A chemical cabinet has a flush service door in front of its pneumatics, and this part is what the door shuts against. The opening, in a 10 mm polypropylene front, is 204 x 530 mm with 12 mm corner radii; the door is also 10 mm thick. Measured from the opening's lower left corner, two latches sit 23 mm in, at heights of 56 and 472 mm. Their cams turn to the left, reach 27 mm from the latch's axis and pull from a plane 20 mm behind the door's face. A foam ring, 205 x 531 mm outside, 6 mm wide and 4 mm thick, must be squeezed by a quarter with finger force and stay put when the door opens. Side walls stand 12 mm outside the opening on the left and 9 mm on the right. Acid fumes are about, and hands and tools need the opening. 25 a year.

The frame has to join a polypropylene front and live in acid fumes, so I rout it from 10 mm PP sheet and weld it behind the opening. The thickness isn't free: 10 mm of door and 10 mm of frame put its back exactly in the cams' plane, 20 mm behind the door's face.

Outside it is 222 x 548 mm, 9 mm past the opening all round, which just reaches the right-hand wall. Inside, 184 x 510 mm stays clear. That leaves a stop 10 mm wide inside the opening's edge, and the left side gives the cams something to pull on.

Half of the stop's width is a groove, 5 mm wide and 3 mm deep. The 6 mm foam is pressed into it and holds itself. Its 4 mm are squeezed to 3 mm when the door is flush. The inner lip is cut 1 mm back, so a flush door bears on foam and not on the lip.

The part in OpenSCAD (millimetres):

```openscad
// Column door frame, seen from the front: x from the cabinet's middle, y up from the floor.
// The opening's lower left corner is at (462, 237); z = 0 is the back of the polypropylene front, and z points out to the door.

$fn = 96;

wall = 10;
door = [462, 666, 237, 767];  // x0, x1, y0, y1
door_r = 12;
stop_lap = 10;
stop_rim = 9;
stop_lip = 5;
gasket_t = 3;
eps = 0.01;

// A rounded rectangle by its edges.
module span(edges, radius) {
    translate([edges[0], edges[2]])
        offset(r = radius)
            offset(delta = -radius)
                square([edges[1] - edges[0], edges[3] - edges[2]]);
}

function grown(opening, by) =
    [opening[0] - by, opening[1] + by, opening[2] - by, opening[3] + by];

module door_seal(opening) {
    difference() {
        span(opening, door_r);
        span(grown(opening, stop_lip - stop_lap), door_r - stop_lip);
    }
}

module frame(opening) {
    difference() {
        translate([0, 0, -wall])
            linear_extrude(wall)
                difference() {
                    span(grown(opening, stop_rim), 5);
                    span(grown(opening, -stop_lap), 6);
                }
        translate([0, 0, -1])
            linear_extrude(1 + eps)
                span(opening, door_r);
        translate([0, 0, -gasket_t])
            linear_extrude(gasket_t + eps)
                door_seal(opening);
    }
}

frame(door);
```
